A blower's motor needs a support that carries it on a machine's flat steel deck. With the deck and the centre of the motor's foot holes as datum, the motor's feet lie 67 mm up, cover 122 mm across the shaft and 104 mm along it, and have four 7 mm holes at 100 x 80 mm; the deck can be drilled for M6 wherever we ask, but another flange occupies it from 69 mm ahead of the centre. Motor and fan wheel weigh 5.4 kg and run at 2,800 rpm for hours, so the support's own sway must stay well away from that speed, and someone may lean on the motor with 150 N, 90 mm behind the centre. It works indoors with an occasional splash, and we'd order 10,000 a year.

Running speed is 46.7 Hz, and stiffness decides this part. I bend one piece of DC01 steel into a top hat: 128 mm wide, 104 mm long like the motor's feet, with 26 mm feet turned outward. Its two walls, 2.5 mm thick, resist sway with about 2,500 N/mm, which with 5.4 kg gives 109 Hz before rocking is counted. In 1.5 mm sheet it would be 51 Hz, almost on the running speed. The whole blower still has to be tested for it.

The hand's 150 N falls 38 mm behind the rear edge. That lifts the two front bolts with only 31 N each.

The deck holes are 7 mm, at 158 x 80 mm, 15 mm outside the walls so that a spanner fits. All holes are pierced flat in a compound die, clear of the four bends, which share one 2.5 mm radius. Powder coat covers it except under the motor's feet, where bare metal earths it.

The part in FreeCAD (millimetres):

```python
"""Motor base. A top hat under the motor's feet; its own feet stand on the deck, at z = 0."""

import FreeCAD as App
import Part
from FreeCAD import Vector

AXIS_H = 130  # shaft above the deck
FLANGE_HOLE = 7
FOOT_A = 100
FOOT_B = 80
FOOT_H = 63
FOOT_HOLE = 7
FOOT_L = 104
BASE_W, BASE_SPAN, BASE_T, BASE_R, BASE_CORNER = 128, 180, 2.5, 2.5, 8
BASE_H = AXIS_H - FOOT_H
BASE_PITCH = 158


def edges_at(shape, midpoints):
    """The edges of shape that have their middle at one of the points."""
    return [e for e in shape.Edges
            if any(e.CenterOfMass.distanceToPoint(p) < 1e-3 for p in midpoints)]


end, outer, inner = BASE_SPAN / 2, BASE_W / 2, BASE_W / 2 - BASE_T
profile = [
    (-end, 0), (-inner, 0), (-inner, BASE_H - BASE_T), (inner, BASE_H - BASE_T), (inner, 0), (end, 0),
    (end, BASE_T), (outer, BASE_T), (outer, BASE_H), (-outer, BASE_H), (-outer, BASE_T), (-end, BASE_T),
]
points = [Vector(x, -FOOT_L / 2, z) for x, z in profile]
base = Part.Face(Part.makePolygon(points + points[:1])).extrude(Vector(0, FOOT_L, 0))

# bends: inside radius, then outside radius
inside = [Vector(s * x, 0, z) for s in (-1, 1) for x, z in ((inner, BASE_H - BASE_T), (outer, BASE_T))]
outside = [Vector(s * x, 0, z) for s in (-1, 1) for x, z in ((inner, 0), (outer, BASE_H))]
corners = [Vector(x, y, BASE_T / 2) for x in (-end, end) for y in (-FOOT_L / 2, FOOT_L / 2)]
base = base.makeFillet(BASE_R, edges_at(base, inside))
base = base.makeFillet(BASE_R + BASE_T, edges_at(base, outside))
base = base.makeFillet(BASE_CORNER, edges_at(base, corners))

holes = [
    Part.makeCylinder(diameter / 2, BASE_H + 2, Vector(sx * pitch / 2, sy * FOOT_B / 2, -1))
    for pitch, diameter in ((FOOT_A, FOOT_HOLE), (BASE_PITCH, FLANGE_HOLE))
    for sx in (-1, 1)
    for sy in (-1, 1)
]

result = base.cut(holes)
Part.show(result)
```
